This shaft carries a robot's gesturing arm and turns it. Positions run outward along the shaft from the robot's middle.

- 105 to 121 mm: clamp hub of a slip coupling, bore 12, passing 4 N m.
- 125 to 133 and 158 to 166 mm: two ball bearings, 12 x 28 x 8, inner ring 17.1 mm outside. The shaft goes in from the arm's side and must be held both ways.
- A cap with a 24 mm hole covers the outer bearing up to 168.3 mm.
- 169 to 173 mm: ring magnet, bore 16.1, bonded on.
- 173.2 to 187.7 mm: a loose ring, bore 16.2, that closes the gap in the robot's shell.
- 188 to 212 mm: the arm's hub, bore 16, with an M5 cross screw at 200 mm.

A patient may pull the hand sideways with 100 N, 464 mm below the shaft. Indoor use, 120 a year.

The pull decides the material: 100 N x 464 mm is 46 N m, and the 12 mm journal at the outer bearing sees about 270 MPa. Plain carbon steel would leave little in hand at the sharp step beside it, so I turn the shaft from quenched and tempered 42CrMo4 and black it.

It steps from 12 to 16 mm at 166 mm. That step bears on the outer bearing's inner ring, and a circlip groove just inside 125 mm holds the other end. Between the journals the shaft is 0.2 mm thinner, and the coupling's end is slightly under 12 mm, so the rings are pressed only over short lengths.

A 20 mm collar gives the magnet its face at 169 mm. It starts 0.6 mm clear of the bearing and turns inside the cap's hole. The cross hole at 200 mm is tapped M5, so one screw carries the torque into the hub.

The model, in build123d:

```python
"""Shoulder shaft."""

from build123d import *

LEAD_IN = 0.5
JOURNAL_GRIP = 0.01
SHAFT_PLAY = 0.02
B6001 = (12, 28, 8, 17.1)
B6802 = (15, 24, 5, 17.9)
B6808 = (40, 52, 7, 47.4)
ARM_SCREW_X = 200
SHOULDER_X = 144
SHOULDER_BLOCK = (44, 60)
SHOULDER_LIP = 3
SHAFT_FROM, SHAFT_TO, SHAFT_D, CLIP_12 = 106, 211, 16, (11.5, 1.1, 1)  # DIN 471 groove, its width, the ring
SHAFT_COLLAR, RELIEF = (20, 166.6, 169), 0.2  # a shaft is so much thinner between its journals
X = Vector(1, 0, 0)
Z = Vector(0, 0, 1)


def at(point, way=Z, x=None):
    """A place whose z axis points along way."""
    return Plane(Vector(point), x_dir=x, z_dir=way).location


def turned(outline):
    """A solid of revolution about z from its half section, (radius, height) corner by corner."""
    with BuildPart(mode=Mode.PRIVATE) as body:
        with BuildSketch(Plane.XZ):
            Polygon(*outline, align=None)
        revolve(axis=Axis.Z)
    return body.part


def journal(r, z, way):
    """The lead-in at a shaft's end z, met going along way."""
    return [(r - LEAD_IN, z), (r, z + way * LEAD_IN)][::way]


CLIP_X, SHAFT_STEP = SHOULDER_X - SHOULDER_BLOCK[0] / 2 + SHOULDER_LIP, SHOULDER_X + SHOULDER_BLOCK[0] / 2
SHAFT_R, SHAFT_JOURNAL, TILT_JOURNAL, PAN_JOURNAL = SHAFT_D / 2 - SHAFT_PLAY, *[(bearing[0] + JOURNAL_GRIP) / 2 for bearing in (B6001, B6802, B6808)]
SHAFT_RELIEF = (CLIP_X + B6001[2] + 1, SHAFT_STEP - B6001[2] - 1)
SHAFT_OUTLINE = [*journal(SHAFT_JOURNAL - SHAFT_PLAY, SHAFT_FROM, 1), (SHAFT_JOURNAL - SHAFT_PLAY, CLIP_X - 1), (SHAFT_JOURNAL, CLIP_X - 0.2), (SHAFT_JOURNAL, SHAFT_STEP), (SHAFT_R, SHAFT_STEP), (SHAFT_R, SHAFT_COLLAR[1]), (SHAFT_COLLAR[0] / 2, SHAFT_COLLAR[1]), (SHAFT_COLLAR[0] / 2, SHAFT_COLLAR[2]),
                 (SHAFT_R, SHAFT_COLLAR[2]), *journal(SHAFT_R, SHAFT_TO, -1)]


def shaft(outline, bore=0):
    return turned([(bore / 2, outline[0][1]), *outline, (bore / 2, outline[-1][1])])


def clip_groove(clip, top):
    return turned([(clip[0] / 2, top), (clip[0], top), (clip[0], top - clip[1]), (clip[0] / 2, top - clip[1])])


def relief(bearing, low, high):
    return clip_groove((bearing[0] - RELIEF, high - low), high)


with BuildPart() as piece:
    add(shaft(SHAFT_OUTLINE))
    add([clip_groove(CLIP_12, CLIP_X), relief(B6001, *SHAFT_RELIEF)], mode=Mode.SUBTRACT)
    with Locations(at((0, 0, ARM_SCREW_X), X)):
        Hole(2.5)

result = piece.part
```
